- Carries the thigh's joint under the servo that rolls a robot's left leg sideways.
- Datum: servo axis at the rear face of its case; x inward, y down, z forward, mm.
- Servo case: x −10.5 to 30.5, y ±10.5, z 0 to 33. M2 case screws enter the rear face at x = −7.5 and 27.5, y = ±7.
- On the axis, a 5.5 mm pivot projects 6 to the rear and a 17.4 mm boss stands 2 proud in front.
- The thigh's joint block, 18 square, seats on the plane y = 14, centred at x = 14, z = 23. Two 2.3 mm screws, heads 1.9 high, enter from above on a diagonal at ±4.95. Two 2.2 mm pips stand at z = 23 ± 6.25.
- Turning parts lie behind z = −1.5 near the axis and ahead of z = 36.5.
- It bears 12 N on one leg, and with it up to 0.8 N m about the servo's axis. Make 1,500 a year, for indoor use.

The thigh's block hangs below the middle of the servo, but the case screws are all at its rear. I fold a U: rear plate, floor, and a short front cheek that hooks round the boss and steadies the floor's free end.

It is 5052-H32 sheet, 1.21 mm, laser-cut and bent. If the rear bend carried the 12 N alone, it would see 12 × 23.6 = 283 N mm over 43 mm of width, about 27 MPa. The roll torque also twists the floor. If only a strip as wide as the block took it, 0.8 N m would give 3 × 800 / (18 × 1.21²) = 91 MPa of shear, and with the bending √(27² + 3 × 91²) = 160 MPa. The sheet yields at about 190 MPa, so it holds; the twist governs, not the weight.

Pivot and boss project from opposite ends, so the servo cannot drop into a closed U. Both plates have open slots, 6 and 18 mm wide, and the servo slides in along them.

The floor's seat at y = 14 leaves 2.3 mm above the sheet, just enough for the 1.9 mm screw heads under the case. Closely fitting slots take the pips.

The part in build123d (millimetres):

```python
"""Left hip bracket. A U round the hip roll servo, in its frame; the floor carries the thigh's fork, the front cheek hooks round the boss."""

import math
from build123d import *

T = 1.21  # the stock gauge nearest to 1.2
BEND_R = 1.25
BEND = BEND_R + T  # from a flange's outer face to the start of its bend
EDGE_R = 1.0
CLEAR_2 = 2.4
CLEAR_23 = 2.7
NEAR, FAR, CASE_W, CASE_H = 10.5, 30.5, 21.0, 33.0
BOSS_D = 17.4
PIVOT_D = 5.5
CASE_HOLES = [(x, y) for x in (-7.5, 27.5) for y in (-7.0, 7.0)]
CASE_GAP = 0.3  # between a case and the sheet beside it
MID = 23.0  # the middle of the thigh's block, on the servo's z
PCD = 14.0
DIAGONAL = PCD / 2 * math.cos(math.radians(45))
PILOTS = [(DIAGONAL, DIAGONAL), (-DIAGONAL, -DIAGONAL)]
WELLS = [(DIAGONAL, -DIAGONAL), (-DIAGONAL, DIAGONAL)]
PIP_D = 2.2
PIP_APART = 12.5
PIP_PLAY = 0.06
PIPS = [(0, PIP_APART / 2), (0, -PIP_APART / 2)]
HIP_FLOOR, HIP_OUT = 14.0, 14.0  # the servo's axis: above the floor's seat, outside the middle of the thigh's block
Y = Vector(0, 1, 0)
Z = Vector(0, 0, 1)


def at_y(y):
    """Sketch in (x, z); extrudes toward -y."""
    return Plane.XZ.offset(-y)


def at_z(z):
    return Plane.XY.offset(z)


def outline(*corners):
    """A face through corners (u, v) or (u, v, radius)."""
    turn = sum(a[0] * b[1] - a[1] * b[0] for a, b in zip(corners, corners[1:] + corners[:1]))
    face = Face(Wire.make_polygon([c[:2] for c in (corners if turn > 0 else corners[::-1])]))
    for u, v, *radius in corners:
        if radius:
            face = face.fillet_2d(radius[0], [face.vertices().sort_by_distance((u, v, 0))[0]])
    return face


def holes(places, diameter):
    """Round holes, in a sketch."""
    with Locations(*places):
        Circle(diameter / 2, mode=Mode.SUBTRACT)


def bend(start, end, first, second):
    """A bend about the line from start to end, between two flats whose outer faces look toward first and second."""
    start, end, first, second = Vector(start), Vector(end), first.normalized(), second.normalized()
    strip = Face(Wire.make_polygon([start + first * BEND_R, start + first * BEND, end + first * BEND, end + first * BEND_R]))
    return Solid.revolve(strip, first.get_angle(second), Axis(start, first.cross(second)))


def pip_slot(place):
    """In a sketch: takes a pip closely across, and leaves room along the line between the two."""
    with Locations(place):
        SlotCenterToCenter(0.5, PIP_D + PIP_PLAY, mode=Mode.SUBTRACT)


edge, inner, half = HIP_FLOOR - BEND, CASE_H + CASE_GAP, CASE_W / 2
near, cheek = -NEAR - 2, 8.0
with BuildPart() as bracket:
    with BuildSketch(at_z(-T)):
        add(outline((near, edge), (FAR, edge), (FAR, -half, 1.5), (near, -half, 4)))
        with Locations((FAR, 0)):
            SlotCenterToCenter(2 * FAR, PIVOT_D + 0.5, mode=Mode.SUBTRACT)
        holes(CASE_HOLES, CLEAR_2)
    extrude(amount=T)
    add(bend((near, edge, BEND_R), (FAR, edge, BEND_R), -Z, Y))
    with BuildSketch(at_y(HIP_FLOOR)):
        add(outline((near, BEND_R), (FAR, BEND_R), (FAR, inner - BEND_R, 4), (near, inner - BEND_R)))
        holes([(HIP_OUT + x, MID + z) for x, z in PILOTS + WELLS], CLEAR_23)
        for _, z in PIPS:
            pip_slot(Pos(HIP_OUT, MID + z) * Rot(Z=90))
    extrude(amount=T)
    add(bend((near, edge, inner - BEND_R), (cheek, edge, inner - BEND_R), Y, Z))
    with BuildSketch(at_z(inner)):
        add(outline((near, edge), (cheek, edge), (cheek, near, EDGE_R), (near, near, 6)))
        with Locations((FAR, 0)):
            SlotCenterToCenter(2 * FAR, BOSS_D + 2 * CASE_GAP, mode=Mode.SUBTRACT)
    extrude(amount=T)

result = bracket.part
```
